- 36,000 pieces a year.
- Soft outside of a roller; nine such rollers form the running surface of a mecanum wheel.
- The rollers sit 40° apart. Each axis passes 39.2 mm from the wheel's axis at 45° to it. The wheel should roll as a circle of radius 48.5 mm.
- It sits on a hard plastic core, 8.4 mm across, between two shoulders of 11.4 mm at ±19.3 mm from the roller's middle. It must not turn on the core.
- It must grip smooth floors and thin carpet, and not mark them.
- Load: 8 N in normal use, 32 N when the robot lands on one wheel.

Grip and a firm hold on the core decide this piece. I mould TPE straight round the core, which fills the space between the shoulders and needs no separate fitting. Only its grip keeps it from turning on the smooth core, and that is to be tested.

The shape follows from the wheel's circle. In the middle the radius is 48.5 − 39.2 = 9.3 mm. At 19.3 mm along, the roller's axis has moved 13.6 mm sideways and lies √(39.2² + 13.6²) = 41.5 mm from the wheel's axis, so about 7 mm is left. I draw one arc from 7.1 through 9.3 to 7.1 mm.

That leaves 5.1 mm of soft material in the middle and about 3 near the ends, enough to cushion the wheel all along. The outer edges are rounded by 1.2 mm, so that the load passes from roller to roller without a sharp lip to tear.

The part in build123d (millimetres):

```python
"""Roller tread."""

from build123d import *

ROLLER_R = 9.3
TREAD_HALF, TREAD_END_R = 19.3, 7.1
CORE_D = 8.4

with BuildPart() as tread:
    with BuildSketch(Plane.XZ) as section:
        with BuildLine():
            crown = ThreePointArc((TREAD_END_R, -TREAD_HALF), (ROLLER_R, 0), (TREAD_END_R, TREAD_HALF))
            Polyline(crown @ 1, (CORE_D / 2, TREAD_HALF), (CORE_D / 2, -TREAD_HALF), crown @ 0)
        make_face()
        fillet(section.vertices().group_by(Axis.X)[-1], 1.2)
    revolve(axis=Axis.Z)

result = tread.part
```
